- Carries the front left motor of a 6 inch quadcopter and is the piece a pilot replaces after a crash, with hex keys only.
- Datum: centre of the body, x left, y rear, mm. Motor axis at (105.4, -43.3); the arm points 14.5° ahead of abeam.
- Motor foot: 22 mm across, four M3 screws on a 16 mm circle, at 45° to the arm.
- The root is clamped between two flat plates whose edge is 79 mm from the motor axis. Its own M3 screws: (24.8, -21.4) and (12.5, -25.5).
- An M3 screw of the board stack at (10, -10) must stay in place during a change. A spare M3 hole is wanted at (15.25, -16.25).
- The next arm's root starts at y = -2; keep |x| < 6.5 free for wires.
- A light strip, 57 × 1.2 × 1.2 mm, lies underneath, with its wire running to that free channel.
- Thrust 21 N upward. 1,500 a year, no carbon sheet.

Changing the arm without taking the board stack apart shapes the root. Where the stack screw passes, I cut a 3.4 mm fork that is open toward the body's centre. That screw also clamps the two plates onto the fork, so it stays in place but is slackened by half a turn from below, and tightened again afterwards. With it slack and its own two screws out, the arm slides away sideways.

The shank is 10.5 mm wide and 6 mm thick, in 7075-T6. A groove of 1.6 × 1.6 mm below hides the light strip and leads its wire round the screws into the channel. With the groove taken off, full thrust gives 21 × 79 / 57 = 29 MPa at the plates' edge. The large reserve is for crashes, after which the arm may still stay bent.

The outer end widens into a pad under the motor foot, with a prong that points forward and a 6 mm bore on the motor axis.

It is milled from flat plate: outline and holes go straight through, and only the groove is blind.

CAD program (OpenSCAD, mm):

```openscad
// Front arm left. The origin lies on the motor's axis at the arm's underside, not at the centre of the body; x points outward along the arm, y to the rear and z up.

$fn = 96;
eps = 0.01;

ARM_T = 6;
FRONT_MOTOR = [105.4, -43.3];
FRONT_SWEEP = -14.5;
ARM_W = 10.5;
GROOVE = 1.6;  // width and depth of the groove for the light strand
PAD_BORE = 6;
FRONT_POST = [12.5, -25.5];
FRONT_BOLT = [24.8, -21.4];
STACK_PITCH = 20;  // 20 x 20 board pattern, M3
SPARE_PITCH = 30.5;  // 30.5 x 30.5 board pattern, M3
SPARE_Y = -1;
M3_HOLE = 3.2;
WAIST_X = 17;
ARM_SEAM_Y = -2;
FRONT_WAIST = [[WAIST_X, -13.5, 13], [30.6, -18, 1.5]];
PLATE_R = 2;
CHANNEL_X = 6.5;
FORK_W = 3.4;  // an open fork takes the stack screw, so that an arm slides out sideways once its own two screws are out and the stack screw is slack
FORK = [
    [CHANNEL_X, -FORK_W / 2, 0.5],
    [(STACK_PITCH + FORK_W) / 2, -FORK_W / 2, 1.5],
    [(STACK_PITCH + FORK_W) / 2, FORK_W / 2, 1.5],
    [CHANNEL_X, FORK_W / 2, 0.5]
];
FRONT_FORK = [for (p = FORK) p - [0, STACK_PITCH / 2, 0]];
FRONT_ROOT = concat(
    [[15, -29.7, 4], [CHANNEL_X, -29.7]],
    FRONT_FORK,
    [[CHANNEL_X, ARM_SEAM_Y - 0.1, 0.5], [WAIST_X, ARM_SEAM_Y - 0.1, 0.5]],
    FRONT_WAIST
);
FRONT_SHANK = 78.5;  // from the motor to the root
FRONT_WAY = [[33, -24.6], [27, -25.3], [21, -24.3], [15, -20.8], [5, -20.8]];
GROOVE_START = 15;
PAD_OUTLINE = [
    [-11.5, -ARM_W / 2], [-11, -8], [-8.3, -10.5], [0.4, -9.5, 6], [5.8, -11.3],
    [9.3, -9.4], [10.9, -5], [9.3, -0.3, 3], [14.8, 8.5, 1], [12.2, 12, 1],
    [6.7, 12.2, 4], [-2, 9, 6], [-8.4, 10.7], [-11, 8], [-11.5, ARM_W / 2]
];
MOTOR_PCD = 16;  // 16 x 16 motor pattern: four M3 on a 16 mm circle

function unit(v) = v / norm(v);

// The points of a corner's arc.
function rounded_corner(before, at, after, r) =
    let (
        back = before - at,
        on = after - at,
        a = unit(back),
        b = unit(on),
        half = acos(a * b) / 2,
        reach = min(r / tan(half), 0.9 * norm(back), 0.9 * norm(on)),
        arc_r = reach * tan(half),
        centre = at + unit(a + b) * reach / cos(half),
        from = at + a * reach - centre,
        start = atan2(from[1], from[0]),
        turn = (cross(a, b) < 0 ? 1 : -1) * (180 - 2 * half),
        steps = max(2, ceil(abs(turn) * $fn / 360))
    )
    [for (i = [0:steps])
        centre + arc_r * [cos(start + turn * i / steps), sin(start + turn * i / steps)]];

function xy(p) = [p[0], p[1]];

// A polygon with rounded corners; a point's third number is its own radius.
module outline(points, radius) {
    n = len(points);
    polygon([
        for (k = [0:n - 1])
            each rounded_corner(
                xy(points[(k + n - 1) % n]), xy(points[k]), xy(points[(k + 1) % n]),
                len(points[k]) > 2 ? points[k][2] : radius
            )
    ]);
}

// Places in the frame, as seen from a motor's axis with x outward along its arm.
function along_arm(points, motor, sweep) = [
    for (p = points)
        let (x = p[0] - motor[0], y = p[1] - motor[1])
        [
            x * cos(sweep) + y * sin(sweep),
            y * cos(sweep) - x * sin(sweep),
            if (len(p) > 2) p[2]
        ]
];

MOTOR_SCREWS = [
    for (x = [-1, 1], y = [-1, 1]) [x, y] * MOTOR_PCD / sqrt(2) / 2
];

arm_outline = concat(
    [[-FRONT_SHANK, -ARM_W / 2]],
    along_arm(FRONT_ROOT, FRONT_MOTOR, FRONT_SWEEP),
    [for (p = PAD_OUTLINE) [p[0], -p[1], if (len(p) > 2) p[2]]]  // its pad's prong points forward
);

// The middle line of the groove, from the motor's end into the channel between the arm roots.
way = along_arm(FRONT_WAY, FRONT_MOTOR, FRONT_SWEEP);
arm_groove = concat(
    [[-GROOVE_START, 0], [way[0][0], 0]],
    [for (i = [1:len(way) - 1]) way[i]]
);

arm_holes = concat(
    along_arm(
        [FRONT_BOLT, FRONT_POST, [SPARE_PITCH / 2, SPARE_Y - SPARE_PITCH / 2]],
        FRONT_MOTOR, FRONT_SWEEP
    ),
    MOTOR_SCREWS
);

module groove_path() {
    for (i = [0:len(arm_groove) - 2])
        hull()
            for (p = [arm_groove[i], arm_groove[i + 1]])
                translate(p) circle(d = GROOVE);
}

difference() {
    linear_extrude(ARM_T)
        difference() {
            outline(arm_outline, PLATE_R);
            for (p = arm_holes)
                translate(p) circle(d = M3_HOLE);
            circle(d = PAD_BORE);
        }
    translate([0, 0, -eps])
        linear_extrude(GROOVE + eps)
            groove_path();
}
```
